- Mounting plate for the electrics of a battery-powered lifter, so they can be wired on the bench and fitted as one.
- Datum: midway between the two lower studs on the cabinet wall; x sideways, to the left as one faces the wall from inside the cabinet; y up.
- Four M6 wall studs, 12 mm long with 7.5 mm collars: (±70, 0) and (±70, 202).
- Room: 197 mm wide, y from -13 to 216.
- M4 screw pairs: charger (-60, 67) and (-60, 181); main fuse (-74, 32) and (-26, 32); contactor (8, 66) and (72, 66); fuse block (8, 28) and (72, 28). The screws reach 5 mm past the units' lugs.
- Circuit board centred on (27, 140), four M3 screws at ±51 and ±41 from there, with room behind it for its solder joints.
- Total load under 1 kg. 100 a year.

Screws that reach 5 mm past the lugs would hit the wall if the plate lay flat on it. I fold the sheet into a low bridge instead. The middle stands 12.5 mm clear of the wall, with a 20 mm foot at top and bottom for the studs.

Galvanised DX51D, 1.5 mm thick, takes press-in nuts and standoffs and needs no paint. All holes are cut by laser before four bends. The nuts for the units need 5.4 mm holes and the standoffs 4.2 mm. Pressed-in threads mean that nobody has to reach behind the plate, on the bench or in the cabinet.

The panel is 170 mm wide and 218 mm high, which leaves 13 mm at each side for cables. The stud holes are 8 mm, so the feet drop over the collars and seat on the wall.

CAD program (build123d, mm):

```python
"""Electric panel. Origin on the wall, 2 mm above the brief's datum; x as in the brief, y down, z away from the wall."""

import math
from build123d import *

MAST_TOP = 928
SHEET, BEND_R = 1.5, 1.5
CAB_H = 432
CAB_Z = MAST_TOP - CAB_H / 2
STUD_HOLE = 8
PANEL_W, PANEL_Z, PANEL_RISE, PANEL_FOOT = 170, (702, 920), 14, 20
PANEL_STUDS = [(x, z) for x in (-70, 70) for z in (PANEL_Z[0] + 8, PANEL_Z[1] - 8)]
BOARD = (112, 92)
BOARD_AT = (27, 850)
BOARD_HOLES = [(a * (BOARD[0] / 2 - 5), b * (BOARD[1] / 2 - 5)) for a in (-1, 1) for b in (-1, 1)]
PANEL_UNITS = {"Charger": ((-60, 834), (0, 57)), "Main fuse": ((-50, 742), (24, 0)), "Contactor": ((40, 776), (32, 0)), "Fuse block": ((40, 738), (32, 0))}  # middle, screw from it
Z = Vector(0, 0, 1)
DOWN = (Align.CENTER, Align.CENTER, Align.MAX)


def joined(turns):
    """A sketch from (start, middle, end) of each corner, joined by straight lines."""
    with BuildSketch() as sketch:
        with BuildLine():
            for (a, m, b), (c, _, _) in zip(turns, turns[1:] + turns[:1]):
                if (a - b).length > 1e-6:
                    ThreePointArc(a, m, b)
                if (b - c).length > 1e-6:
                    Line(b, c)
        make_face()
    face = sketch.face()
    return face if face.normal_at().Z > 0 else -face


def outline(*corners):
    """A polygon of corners (x, y) or (x, y, radius)."""
    points, turns = [Vector(c[0], c[1]) for c in corners], []
    for k, p in enumerate(points):
        r = corners[k][2] if len(corners[k]) > 2 else 0
        u, v = (points[k - 1] - p).normalized(), (points[(k + 1) % len(points)] - p).normalized()
        half = math.radians(u.get_angle(v)) / 2
        turns.append((p + u * (r / math.tan(half)), p + (u + v).normalized() * (r / math.sin(half) - r), p + v * (r / math.tan(half))) if r else (p, p, p))
    return joined(turns)


def folded(path, t=SHEET, r=BEND_R):
    """The section of a sheet that is folded at right angles; it lies to the left of the path."""
    points = [Vector(*p) for p in path]
    ways = [(b - a).normalized() for a, b in zip(points, points[1:])]
    right, left = [(*path[0], 0)], [(*tuple(points[0] + Z.cross(ways[0]) * t)[:2], 0)]
    for p, a, b in zip(points[1:], ways, ways[1:]):
        q, inward = p + Z.cross(a + b) * t, a.cross(b).Z > 0
        right.append((p.X, p.Y, r + t * inward))
        left.append((q.X, q.Y, r + t * (not inward)))
    return outline(*right, path[-1], tuple(points[-1] + Z.cross(ways[-1]) * t)[:2], *left[::-1])


def holes(d, depth, *places):
    """Plain holes from each place down its z."""
    with Locations(*places):
        Cylinder(d / 2, depth, align=DOWN, mode=Mode.SUBTRACT)


def unit_screws(name):
    (x, z), (dx, dz) = PANEL_UNITS[name]
    return [(x + s * dx, z + s * dz) for s in (-1, 1)]


top, bottom, rise = CAB_Z - PANEL_Z[1], CAB_Z - PANEL_Z[0], PANEL_RISE - SHEET
with BuildPart() as panel:
    extrude(Plane.YZ * folded([(top, 0), (top + PANEL_FOOT, 0), (top + PANEL_FOOT, rise), (bottom - PANEL_FOOT, rise), (bottom - PANEL_FOOT, 0), (bottom, 0)]), PANEL_W / 2, both=True)
    holes(STUD_HOLE, SHEET, *[(x, CAB_Z - z, SHEET) for x, z in PANEL_STUDS])
    holes(5.4, SHEET, *[(x, CAB_Z - z, PANEL_RISE) for name in PANEL_UNITS for x, z in unit_screws(name)])
    holes(4.2, SHEET, *[(BOARD_AT[0] + x, CAB_Z - BOARD_AT[1] + y, PANEL_RISE) for x, y in BOARD_HOLES])

result = panel.part
```
